The single button on an underwater robot is surrounded by a glowing ring, lit by blue lamps beneath. The same ring must press the button's rubber flange down so that it seals.

All heights are above the face on which the flange lies:
- The button is 12 mm across, passes through the middle and moves by about 0.5 mm.
- The flange has a round sealing bead at 10.4 mm radius, 1.7 mm high when free. It must be held at 1.2 mm, which takes about 60 N.
- A welded bezel holds the ring down. Its shoulder is at 2.5 mm, and its opening is 21.2 mm across and runs up to 3.8 mm before it widens. Below the shoulder its bore is at least 24.8 mm.
- The top should finish close to the point where the bezel widens.
- Pool water to 2 m depth, sunlight, 30,000 a year.

It has to pass light and hold a steady 60 N without creeping much, so polycarbonate is the choice, moulded in two plates and gated at the hidden rim. The grade must be stabilised against sunlight, or the ring yellows and turns brittle.

The section is a simple step. A flange, 24 mm across and 1.3 mm thick, fills the height between bead and shoulder: 2.5 - 1.2 = 1.3 mm. That thickness sets the squeeze, (1.7 - 1.2) / 1.7 = 29 %. The shoulder overlaps the flange by 1.4 mm, just outside the bead, so the lever is under 1 mm and the ring hardly bends.

Above it, a 21 mm collar rises 1.2 mm through the bezel with 0.1 mm of play, and ends at 3.7 mm. This is the part that glows. The hole is 12.4 mm across and opens slightly upward, which leaves 0.2 mm round the button, enough for it to move without rubbing.

CAD program (build123d, mm):

```python
"""Light ring. The face on which the button's flange lies is at Z = 168.5."""

from build123d import *

BUTTON_D = 12
LIGHT_D = 21
LIGHT_SEAT = 169.7
LIGHT_SHOULDER = 171
LIGHT_FLANGE_D = 24


def upright(face):
    return face if face.normal_at().Z > 0 else -face


def outline(*corners):
    """A closed outline of lines; a corner given as [(x, y)] is a point on an arc between its neighbours."""
    edges, here, via = [], corners[0], None
    for corner in (*corners[1:], corners[0]):
        if isinstance(corner, list):
            via = corner[0]
            continue
        edges.append(Edge.make_three_point_arc(here, via, corner) if via else Edge.make_line(here, corner))
        here, via = corner, None
    return upright(Face(Wire(edges)))


def spun(*corners, at=(0, 0)):
    """A profile in radius and height, revolved about an upright axis."""
    return Pos(*at) * Solid.revolve(Plane.XZ.location * outline(*corners), 360, Axis.Z)


r = BUTTON_D / 2 + 0.2
with BuildPart() as part:
    add(spun((r, LIGHT_SEAT), (LIGHT_FLANGE_D / 2, LIGHT_SEAT), (LIGHT_FLANGE_D / 2, LIGHT_SHOULDER), (LIGHT_D / 2, LIGHT_SHOULDER), (LIGHT_D / 2 - 0.1, 172.2), (r + 0.1, 172.2)))

result = part.part
```
